An air cylinder of 40 mm bore moves each hip of a worn exoskeleton. This cap closes its rod end and holds a separate guide for the rod.

Datum: the barrel's end face, z away from the barrel.

- Barrel: 45 mm outside; M44 × 1 male thread over its last 7 mm; an O-ring lies in a groove just behind the thread, 7 to 9 mm from the end.
- Rod guide: put in from inside. Its 20 mm collar bears at z = 0; above it come a 17 mm pilot with an O-ring, up to z = 7, and an M16 × 1 thread from z = 9 to 14.
- The rod's fork comes down to z = 19.6 when the wearer sits.
- One M5 air port; its hose arrives from above.
- Built for 1 MPa; no tie rods, as they would catch on clothing.
- Six a year.

Without tie rods, the cap has to screw onto the barrel. Its skirt overlaps by 12 mm: first the M44 × 1 thread, then a plain 45.1 mm bore that slides over the O-ring and seals. At 1 MPa the end load is about 1.5 kN, light for a thread of this size. The skirt is 48 mm across, which leaves 1.45 mm of wall over the seal and 16 MPa in it.

The crown is 14 mm thick, as the guide asks: a 17.1 mm pilot bore 8 mm deep, then the M16 thread. It ends 5.6 mm under the fork.

The port goes into the top face, 15 mm off the axis, where the hose arrives. A 3 mm hole leads down from it, passes outside the guide's collar by 3.5 mm and opens inside the barrel's bore.

It is turned from 6061 from both ends, and then the port is cut.

The part in build123d (millimetres):

```python
"""Hip head cap, which takes the rod guide. The caps of knee and ankle share this code; name picks the hip's."""

import math
from build123d import *

LEAD_IN = 0.5
PITCH = {3: 0.5, 4: 0.7, 5: 0.8, 6: 1, 7: 0.75, 8: 1.25}  # M7 has a fine pitch, the others coarse ones
CYLINDERS = {"Hip": (40, 10, 8, 201, 26, 0, 152, 105), "Knee": (35, 8, 6, 206, 25, 42, 18, 3), "Ankle": (30, 8, 6, 82, 21, 8, 18, 37)}
BARREL_WALL = 2.5
CAP_WALL = 1.5
CAP_LAP = 12
BASE_H = 22
CAP_THREAD = 7
SEAL_GROOVE = 2.15
RELIEF = 2
PORT_DEPTH = 6
PORT_WAY = 3
SPOT_FACE = 9.5
GUIDE_PILOT = (17, 7)
GUIDE_THREAD = 16
LOCK_SPIGOT = (40, 1.5)
LOCK_ARM = 12
LOCK_PCD = 34
LOCK_SCREW_TURN = 32
SPRING_D = 6
SPRING_L = 9.5
X, Y, Z = Vector(1, 0, 0), Vector(0, 1, 0), Vector(0, 0, 1)


def corner_path(corners, closed=True):
    """Lines and arcs along (a, b, radius) corners."""
    spots, edges, legs = [Vector(c[0], c[1]) for c in corners], [], []
    for k, (here, corner) in enumerate(zip(spots, corners)):
        radius = corner[2] if len(corner) > 2 and (closed or 0 < k < len(spots) - 1) else 0
        if not radius:
            legs.append((here, None, here))
            continue
        back, on = (spots[k - 1] - here).normalized(), (spots[(k + 1) % len(spots)] - here).normalized()
        half = math.acos(back.dot(on)) / 2
        reach = radius / math.tan(half)
        legs.append((here + back * reach, here + (back + on).normalized() * (radius / math.sin(half) - radius), here + on * reach))
    for k, (start, middle, end) in enumerate(legs):
        if middle is not None:
            edges.append(Edge.make_three_point_arc(start, middle, end))
        if (closed or k < len(legs) - 1) and (legs[(k + 1) % len(legs)][0] - end).length > 1e-5:
            edges.append(Edge.make_line(end, legs[(k + 1) % len(legs)][0]))
    return Wire(edges)


def outline(corners):
    """A face with rounded corners."""
    face = Face(corner_path(corners))
    return face if face.normal_at().Z > 0 else -face


def half_section(points):
    """The half section of a turned piece, from (diameter, z) points."""
    return Plane.XZ * outline([(d / 2, z) for d, z in points])


def at(x, y, z, way=Z):
    """A place whose z points the given way."""
    way = Vector(way).normalized()
    return Plane((x, y, z), x_dir=Y if abs(way.X) > 0.9 else Y.cross(way) if abs(way.Y) < 0.9 else X - way * way.X, z_dir=way).location


def drilled(places, d, depth, mouth=0):
    """Holes that go in against each place's z; mouth is the diameter of a 90 degree countersink."""
    tool = Solid.revolve(half_section([(0, 0), *([(mouth, 0), (d, (d - mouth) / 2)] if mouth else [(d, 0)]), (d, -depth), (0, -depth)]), 360, Axis.Z)
    return [place * tool for place in places]


def tapped(places, d, depth, run_out=3):
    """Blind threads, drilled run_out pitches deeper."""
    core, floor = round(d - PITCH[d] + 0.01, 1), depth + run_out * PITCH[d]
    tool = Solid.revolve(half_section([(0, 0), (d, 0), (d, -depth), (core, -depth), (core, -floor), (0, -floor)]), 360, Axis.Z)
    return [place * tool for place in places]


def cap_mouth(bore, way):
    """(diameter, z) points inside a cap, from its floor at z = 0 to the rim and round it."""
    d = bore + 2 * BARREL_WALL
    return [(a, way * z) for a, z in ((d - 0.8, 0), (d - 0.8, RELIEF), (d - 1, RELIEF), (d - 1, CAP_THREAD - 0.5), (d + 0.1, CAP_THREAD - 0.5), (d + 0.1, CAP_LAP - LEAD_IN), (d + 0.9, CAP_LAP), (d + 2 * CAP_WALL, CAP_LAP))]


def port_place(name, head):
    """Where the fitting seats on a cap, from the cap's floor."""
    bore, _, _, _, height, _, _, _ = CYLINDERS[name]
    if head and name == "Hip":
        return at(bore / 2 - 5, 0, height - CAP_LAP)
    return at(bore / 2 + BARREL_WALL + CAP_WALL - 1, 0, (height - CAP_LAP) / 2 if head else (CAP_LAP - BASE_H) / 2, X)


def port(name, head):
    """An air port M5, and the way from it to the floor of the cap. A port in a cap's side also gets a spot face."""
    place, radius = port_place(name, head), CYLINDERS[name][0] / 2 - 5
    if head and name == "Hip":
        return tapped([place], 5, PORT_DEPTH) + drilled([place], PORT_WAY, 20)
    way = drilled([at(radius + 1, 0, 0, -Z if head else Z)], PORT_WAY, abs(place.position.Z))
    return tapped([place], 5, PORT_DEPTH) + way + drilled([place * Pos(0, 0, 2)], SPOT_FACE, 2)


def rod_way(rod, face=0):
    """(diameter, z) points down the rod's way, past the groove for its seal, to the face under it."""
    return [(d, face + z) for d, z in ((rod + 0.2, 2 + SEAL_GROOVE), (rod + 2.4, 2 + SEAL_GROOVE), (rod + 2.4, 2), (rod + 0.2, 2), (rod + 0.2, LEAD_IN), (rod + 1.2, 0))]


LOCK_SCREWS = [Rot(0, 0, turn + hand * LOCK_SCREW_TURN) * Pos(LOCK_PCD / 2, 0) for turn in (0, 180) for hand in (-1, 1)]
LOCK_SPRINGS = [Pos(0, hand * LOCK_ARM) for hand in (-1, 1)]
name = "Hip"

bore, rod, _, _, height, cone, _, _ = CYLINDERS[name]
d, top, (spigot, tall), (pilot, deep) = bore + 2 * (BARREL_WALL + CAP_WALL), height - CAP_LAP, LOCK_SPIGOT, GUIDE_PILOT
nose = top + cone
crown = {"Hip": [(d, top - LEAD_IN), (d - 1, top), (GUIDE_THREAD, top), (GUIDE_THREAD, deep + 1), (pilot + 0.1, deep + 1), (pilot + 0.1, LEAD_IN), (pilot + 1.1, 0)],
         "Knee": [(d, top - tall), (spigot, top - tall), (spigot, top - 0.3), (spigot - 0.6, top), (rod + 0.2, top), *rod_way(rod)],
         "Ankle": [(d, top), (d - 4, top), (16, nose - 2), (16, nose), (rod + 2, nose), (rod + 2, nose - 8), (rod + 0.2, nose - 8), *rod_way(rod)]}[name]
with BuildPart() as cap:
    revolve(half_section(cap_mouth(bore, -1) + crown))
    add(port(name, True), mode=Mode.SUBTRACT)
    if name == "Knee":
        add(tapped([Pos(0, 0, top) * place for place in LOCK_SCREWS], 3, 9), mode=Mode.SUBTRACT)
        add(drilled([Pos(0, 0, top) * place for place in LOCK_SPRINGS], SPRING_D + 0.5, SPRING_L), mode=Mode.SUBTRACT)

result = cap.part
```
